This part is the foot of a robot that lifts 210 kg. It carries the slewing reducer and lets the cables in. Datum: centre of the underside, x forward, z up, mm.

- Stand: four flat pads, 155 to 395 out in x and y; M20 bolts at (±255, ±200) and (±200, ±255).
- Reducer: 300 spigot on a seat at z 180; twelve M16 on a 240 circle, first at 15°; grease drain at (0, 125).
- Cables: down a central pipe ending at z 172, to a connector panel at x -430. Panel screws: M6 at y ±75 and ±225, z 10 and 199.
- Swing stop: a 20 x 64 dog on a 20 pin at x 0, y -255, z 90. It tips 21° either way and stops 11,000 N m about the vertical axis.
- Emergency stop: 60 kN m tilting.
- IP54, wet floor, fitters reach in from behind.
- 4,000 a year.

Ductile iron, sand cast with cores, suits a stiff hollow body with a cable room inside, and 4,000 a year pays for the patterns. Only seats, faces and holes are machined.

A cone leads the tilting load from the reducer's seat to the bolts. Its wall is 13 to 15 mm. The foot is 30 mm thick, and spot faces leave 28 under each bolt. At 324 mm radius the worst bolt sees 60,000 / (4 x 0.324) = 46 kN. The M16 threads are 29 mm deep.

At the rear the cone opens through a tunnel into a box 472 mm wide inside, where the cables turn to the panel. Fitters reach in through the box's mouth, where a machined edge left sharp would cut them, so its inner edge has a 1 mm chamfer all round. The underside is open for the core. A recess 11 mm deep takes a gasketed cover there, clear of the stand. The cover's screws need 10 mm of thread, in blind holes, and the ledge above the recess is 16 mm thick for them. The tunnel's floor is at z 29 to clear that ledge. At z 14 it would leave only 3 mm of iron above the recess: the two cover screws at (-255, ±51) would get 3 mm of thread, and their holes would open into the cable room and could let water in.

The dog swings in a cast pocket 22 mm wide, with 16 mm walls that stop it. A drilled way leads the grease to a plug on the left side.

The part in FreeCAD (millimetres):

```python
"""Base."""

import math

import FreeCAD as App
import Part
from FreeCAD import Vector


class Facing:
    def __init__(self, name, side, floor):
        self.name, self.side, self.floor = name, side, floor


class Seat:
    def __init__(self, name, side, floor, d, height, at=(0, 0), fit=False):
        self.name, self.side, self.floor = name, side, floor
        self.d, self.height, self.at, self.fit = d, height, at, fit


class Holes:
    def __init__(self, name, side, level, spots, d, depth, kind="drill", fine=0):
        self.name, self.side, self.level, self.spots = name, side, level, spots
        self.d, self.depth, self.kind, self.fine = d, depth, kind, fine


class EdgeBreak:
    def __init__(self, name, side, level):
        self.name, self.side, self.level = name, side, level


def polar(radius, angle, at=(0, 0)):
    return at[0] + radius * math.cos(math.radians(angle)), at[1] + radius * math.sin(math.radians(angle))


def ring(circle, count, first=0, at=(0, 0)):
    return [polar(circle / 2, first + 360 * k / count, at) for k in range(count)]


def grid(along, across):
    return [(a, b) for a in along for b in across]


def oblong(a0, a1, b0, b1, radius=0):
    return [(a0, b0, radius), (a1, b0, radius), (a1, b1, radius), (a0, b1, radius)]


STOCK = 3
DRAFT = 1.5
LEAD_IN = 0.5
EDGE_BREAK = 0.4
MOUTH_BREAK = 1  # round the box's mouth, where fitters reach in
PITCH = {4: 0.7, 5: 0.8, 6: 1, 8: 1.25, 10: 1.5, 12: 1.75, 16: 2, 20: 2.5, 24: 3}
CLEAR = {4: 4.5, 5: 5.5, 6: 6.6, 8: 9, 10: 11, 12: 13.5, 16: 17.5, 20: 24}
PLUGS = {12: (1.5, 10, 6), 8: (1, 8, 4)}
EARTH_SCREW = (6, 8)


def pitch_of(holes):
    return holes.fine or PITCH[holes.d]


def plug_thread(side, level, spots, depth, d=12):
    """The fine thread in which a taper plug binds."""
    return Holes("grease port", side, level, spots, d, depth, "tap", fine=PLUGS[d][0])


def grease_port(side, level, at, length, d=12):
    """A plug's thread, and the way from it to the gears."""
    return [plug_thread(side, level, [at], PLUGS[d][1] + 4, d), Holes("grease way", side, level, [at], d - 2, length)]


def earth_point(side, level, spots, depth=9):
    """Threads for one protective conductor each, in faces that are left bare."""
    return Holes("earth point", side, level, spots, EARTH_SCREW[0], depth, "tap")


CORNER_BOLTS = [(255, 200), (200, 255)]
BASE_THICK, BASE_TOP, BASE_REAR = 30, 185, -430
BASE_PLATE = [(325, -240, 15), (325, 240, 15), (270, 305, 15), (-270, 305, 15),
              (-325, 240, 15), (-325, -240, 15), (-270, -305, 15), (270, -305, 15)]
BASE_CONE = [(0, 20, 0), (300, 20, 0), (300, 29, 0), (282, 36, 25), (232, 145, 30), (230, BASE_TOP + STOCK, 0), (0, BASE_TOP + STOCK, 0)]
BASE_LEDGE, LEDGE_TOP, LEDGE_R = 11, 27, 248  # the bottom cover lies under this ledge, with its screw heads above the mounting face
BASE_ROOM = [(0, -10, 0), (274, -10, 0), (273, BASE_LEDGE - STOCK, 0), (LEDGE_R, BASE_LEDGE - STOCK, 0), (LEDGE_R, LEDGE_TOP, 3), (269, LEDGE_TOP + 1, 3),
             (221, 138, 15), (70, 138, 10), (68, 200, 0), (0, 200, 0)]
BASE_BOX, BASE_BOX_TOP = oblong(BASE_REAR - 20, -300, -256, 256, 12), 208
BASE_TUNNEL, BASE_TUNNEL_TOP = oblong(-315, -150, -122, 122, 10), 150
BASE_PAD, BASE_PAD_TOP = oblong(-115, 115, -286, -150, 14), 176
# The tunnel's floor clears the ledge, so that the cover screws there have their whole thread in blind holes
BOX_ROOM, TUNNEL_ROOM, BOX_FLOOR = oblong(-236, 236, 19, 190, 15), oblong(-108, 108, LEDGE_TOP + 2, 138, 16), -315
PAD_ROOM = oblong(-98, 98, -270, -150, 12)
FRONT_PAD, FRONT_PAD_TOP = oblong(260, 318, -70, 70, 10), 37
BASE_PLUG_BOSS = (250, (0, 155), 22)
J1_SEAT, J1_CARRIER_SPOTS, J1_DRAIN = 180, ring(240, 12, 15), (0, 125)
BASE_BOLTS = Holes("anchor bolts", "+Z", BASE_THICK, [(a * i, b * j) for a, b in CORNER_BOLTS for i, j in grid((1, -1), (1, -1))], CLEAR[20], BASE_THICK)
BASE_SPOT = BASE_THICK - 2
BOX_TAPS = [Holes("equipment screws", side, way * 254, grid([-377], (79, 139)), 12, 20, "tap") for side, way in (("+Y", 1), ("-Y", -1))]
BOX_TAP_PAD, BOX_TAP_PAD_Y = oblong(-395, -359, 61, 157, 12), (240, 222)
STOP_RADIUS, DOG_PIVOT, DOG_SWING, DOG_THICK, DOG_PLAY = 255, (0, 90), 21, 20, 1
DOG_HUB, DOG_WAIST, DOG_NOSE, DOG_PIN = (0, 0, 22), (0, 90, 32), (0, 188, 15), (20, 70)
DOG_POCKET = [(*DOG_PIVOT, DOG_HUB[2] + 4), *[(*polar(up, 90 + way * DOG_SWING, DOG_PIVOT), r) for way in (-1, 1) for _, up, r in (DOG_NOSE, DOG_WAIST)[::way]]]
DOG_WALL, DOG_WALL_Y = 16, (-290, -214)
DOG_HOLES = [Holes("dog pin", "-Y", -284, [DOG_PIVOT], DOG_PIN[0], DOG_PIN[1] + 1, "ream"), Holes("drain", "-Y", -285, [(0, 68.5)], 8, 22)]
PANEL_SCREWS = Holes("panel screws", "-X", BASE_REAR, grid((-225, -75, 75, 225), (10, 199)), 6, 14, "tap")
BOTTOM_SCREWS = Holes("cover screws", "-Z", BASE_LEDGE, ring(520, 16, 11.25), 6, 10, "tap")
BOX_EARTH, FOOT_EARTH = earth_point("-X", BOX_FLOOR - 15, [(190, 60)]), earth_point("-Z", 0, [(-280, -125)])
BASE_CUTS = [
    BASE_BOLTS,
    Facing("mounting face", "-Z", 0), Seat("cover seat", "-Z", BASE_LEDGE, 550, BASE_LEDGE), BOTTOM_SCREWS, FOOT_EARTH,
    Facing("panel face", "-X", BASE_REAR), Seat("earth face", "-X", BOX_EARTH.level, 44, STOCK + 1, BOX_EARTH.spots[0]), BOX_EARTH,
    Seat("top face", "+Z", BASE_TOP, 470, STOCK + 1),
    Seat("J1 carrier seat", "+Z", J1_SEAT, 300, BASE_TOP - J1_SEAT, fit=True),
    *[Seat("bolt spot face", "+Z", BASE_SPOT, 42, 6, at) for at in BASE_BOLTS.spots],
    Holes("J1 carrier screws", "+Z", J1_SEAT, J1_CARRIER_SPOTS, 16, 29, "tap"),
    PANEL_SCREWS, *BOX_TAPS, *DOG_HOLES,
    Seat("grease well", "+Z", J1_SEAT - 31, 20, 31, J1_DRAIN), *grease_port("+Y", *BASE_PLUG_BOSS[:2], BASE_PLUG_BOSS[0] - J1_DRAIN[1]),
    EdgeBreak("mounting face", "-Z", 0), EdgeBreak("panel face", "-X", BASE_REAR), EdgeBreak("top face", "+Z", BASE_TOP)]


def point(side, level, at=(0, 0)):
    k = "XYZ".index(side[-1])
    return Vector(*at[:k], level, *at[k:])


def sign(side):
    return 1 if side[0] == "+" else -1


def rounded(corners):
    """A closed path through corners: for each, where its arc begins, its middle and its end."""
    path = []
    for before, (a, b, radius), after in zip(corners[-1:] + corners[:-1], corners, corners[1:] + corners[:1]):
        here = Vector(a, b, 0)
        if not radius:
            path.append((here, here, here))
            continue
        back, on = (Vector(*before[:2]) - here).normalize(), (Vector(*after[:2]) - here).normalize()
        half = math.acos(back.dot(on)) / 2
        leg = radius / math.tan(half)
        path.append((here + back * leg, here + (back + on).normalize() * (radius / math.sin(half) - radius), here + on * leg))
    return path


def belt(circles):
    """A closed path anticlockwise round circles."""
    normals = [math.degrees(math.atan2(q[1] - p[1], q[0] - p[0]) - math.acos((p[2] - q[2]) / math.dist(p[:2], q[:2])))
               for p, q in zip(circles, circles[1:] + circles[:1])]
    path = []
    for (a, b, radius), first, last in zip(circles, normals[-1:] + normals[:-1], normals):
        wrap = (last - first) % 360
        path.append(tuple(Vector(*polar(radius, first + wrap * part, (a, b))) for part in (0, 0.5, 1)))
    return path


def drawn_in(path, distance):
    """A path of rounded corners, moved inward."""
    inner = []
    for arc in path:
        centre = Part.Circle(*arc).Center
        inner.append(tuple(p + (centre - p).normalize() * distance for p in arc))
    return inner


def drawn(path, origin, right, up):
    """The wire of a closed path, in the plane of two directions."""
    path = [[origin + right * p.x + up * p.y for p in arc] for arc in path]
    curves = []
    for (start, middle, end), following in zip(path, path[1:] + path[:1]):
        if (end - start).Length > 1e-6:
            curves.append(Part.Arc(start, middle, end).toShape())
        if (following[0] - end).Length > 1e-6:
            curves.append(Part.LineSegment(end, following[0]).toShape())
    return Part.Wire(curves)


def slab(axis, start, end, path, draft=0, edge=0):
    """A path extruded along an axis; edge rounds its far rim."""
    way = point(axis, 1)
    right, up = point(axis, 0, (1, 0)), point(axis, 0, (0, 1))
    foot = drawn(path, point(axis, start), right, up)
    if draft:
        inner = drawn_in(path, abs(end - start) * math.tan(math.radians(draft)))
        block = Part.makeLoft([foot, drawn(inner, point(axis, end), right, up)], True, True)
    else:
        block = Part.Face(foot).extrude(way * (end - start))
    if edge:
        rim = [e for e in block.Edges if all(abs(v.Point.dot(way) - end) < 1e-4 for v in e.Vertexes)]
        block = block.makeFillet(edge, rim)
    return block


def barrel(axis, corners, at=(0, 0)):
    """Corners (radius, level, fillet) revolved about a line along an axis."""
    way, out = point(axis, 1), Vector(1, 0, 0) if axis == "Z" else Vector(0, 0, -1)
    origin = point(axis, 0, at)
    return Part.Face(drawn(rounded(corners), origin, out, way)).revolve(origin, way, 360)


def boss(axis, start, end, radius, at=(0, 0)):
    """A cast boss that widens toward its root."""
    return barrel(axis, [(0, start, 0), (radius + abs(end - start) / 4, start, 0), (radius, end, 2), (0, end, 0)], at)


def middle_of(edge):
    return (edge.FirstParameter + edge.LastParameter) / 2


def blend(casting, feature, radius):
    """Adds a feature to a casting and fillets the inside corner that it leaves."""
    joined = casting.fuse(feature).removeSplitter()
    old = Part.Compound(casting.Edges + feature.Edges)
    corner = [e for e in joined.Edges if Part.Vertex(e.valueAt(middle_of(e))).distToShape(old)[0] > 1e-3]
    return joined.makeFillet(radius, corner)


def drill_size(holes):
    """The drill's diameter, and how deep it goes at that diameter."""
    if holes.kind == "tap":
        return round(holes.d - pitch_of(holes) + 0.001, 1), holes.depth + 2 * pitch_of(holes)
    return {"ream": (holes.d - 0.3, holes.depth + 2), "drill": (holes.d, holes.depth + 0.5)}[holes.kind]


def hole_shapes(holes):
    d, depth = drill_size(holes)
    steps = [(holes.d, holes.depth)] * (holes.kind in ("tap", "ream")) + [(d, depth)]
    corners, top = [(0, 0)], 0
    for size, down in steps:
        corners += [(size / 2, top), (size / 2, down)]
        top = down
    corners.append((0, depth + d / 2 * math.tan(math.radians(20))))
    profile = [(r, holes.level - sign(holes.side) * down, 0) for r, down in corners]
    return [barrel(holes.side[1], profile, at) for at in holes.spots]


def cutter(cut):
    """The room that a facing or seat takes."""
    axis, up = cut.side[1], sign(cut.side)
    if isinstance(cut, Facing):
        return slab(axis, cut.floor, cut.floor + up * 20, rounded(oblong(-1500, 1500, -1500, 1500)))
    r, h = cut.d / 2, cut.height
    wall = [(r, h - LEAD_IN), (r + LEAD_IN, h)] if cut.fit else [(r, h)]
    return barrel(axis, [(a, cut.floor + up * b, 0) for a, b in [(0, 0), (r, 0), *wall, (0, h)]], cut.at)


def open_edges(piece, cut):
    """The edges round a flat face at which the piece falls away."""
    up = point(cut.side, sign(cut.side))
    level = [face for face in piece.Faces if isinstance(face.Surface, Part.Plane)
             and abs(face.Surface.Axis.dot(up)) > 1 - 1e-6
             and abs((face.CenterOfMass - point(cut.side, cut.level)).dot(up)) < 0.01]
    rims = []
    for edge in [edge for face in level for edge in face.OuterWire.Edges]:
        middle = middle_of(edge)
        below, aside = edge.valueAt(middle) - up * 0.05, up.cross(edge.tangentAt(middle)) * 0.3
        if not all(piece.isInside(p, 1e-6, True) for p in (below - aside, below + aside)):
            rims.append(edge)
    return rims


def machine(piece, cuts):
    """Takes the faces and seats, and then the holes, out of a piece, and breaks its edges."""
    for cut in cuts:
        if isinstance(cut, Facing):
            piece = piece.cut(cutter(cut)).removeSplitter()
    seats = [cutter(cut) for cut in cuts if isinstance(cut, Seat)]
    holes = [hole for cut in cuts if isinstance(cut, Holes) for hole in hole_shapes(cut)]
    for rooms in (seats, holes):
        piece = piece.cut(rooms).removeSplitter()
    piece = piece.Solids[0]
    rims = {edge.hashCode(): edge for cut in cuts if isinstance(cut, EdgeBreak) for edge in open_edges(piece, cut)}
    return piece.makeChamfer(EDGE_BREAK, list(rims.values()))


def base_skin():
    skin = slab("Z", -STOCK, BASE_THICK, rounded(BASE_PLATE), DRAFT, 4)
    skin = blend(skin, barrel("Z", BASE_CONE), 10)
    for corners, top in ((BASE_BOX, BASE_BOX_TOP), (BASE_TUNNEL, BASE_TUNNEL_TOP), (BASE_PAD, BASE_PAD_TOP)):
        skin = blend(skin, slab("Z", -STOCK, top, rounded(corners), DRAFT, 4), 8)
    skin = skin.fuse(slab("Z", 0, FRONT_PAD_TOP, rounded(FRONT_PAD), DRAFT, 3)).removeSplitter()
    skin = skin.cut(Part.makeBox(100, 1000, 1000, Vector(BASE_REAR - STOCK - 100, -500, -500))).removeSplitter()
    face, at, radius = BASE_PLUG_BOSS
    return blend(skin, slab("Y", face - 30, face, belt([(*at, radius), (at[0], at[1] - 60, radius + 4)]), edge=4), 10)


def base_room():
    room = barrel("Z", BASE_ROOM)
    for hollow in (slab("X", BASE_REAR - 20, BOX_FLOOR, rounded(BOX_ROOM), edge=8),
                   slab("X", BOX_FLOOR - 10, -150, rounded(TUNNEL_ROOM)),
                   slab("Z", LEDGE_TOP + 2, BASE_PAD_TOP - 42, rounded(PAD_ROOM), edge=8)):
        room = room.fuse(hollow).removeSplitter()
    room = room.cut(slab("Y", *DOG_WALL_Y, belt([(x, z, r + DOG_WALL) for x, z, r in DOG_POCKET]), edge=6)).removeSplitter()
    room = room.fuse(slab("Y", *[way * (DOG_THICK / 2 + DOG_PLAY) - STOP_RADIUS for way in (-1, 1)], belt(DOG_POCKET))).removeSplitter()
    for way in (1, -1):
        room = room.cut(slab("Y", *[way * y for y in BOX_TAP_PAD_Y], rounded(BOX_TAP_PAD), edge=4)).removeSplitter()
    return room.cut(boss("X", BOX_FLOOR, BOX_EARTH.level - STOCK, 10, BOX_EARTH.spots[0])).removeSplitter()


skin = base_skin()
room = base_room()
cuts = BASE_CUTS

piece = machine(skin.cut(room).removeSplitter(), cuts)
panel_face = min(piece.Faces, key=lambda face: face.CenterOfMass.x)
mouth = sorted(panel_face.Wires, key=lambda wire: wire.Length)[-2]  # the longest wire is the face's outline
piece = piece.makeChamfer(MOUTH_BREAK, mouth.Edges)

result = piece
Part.show(result)
```
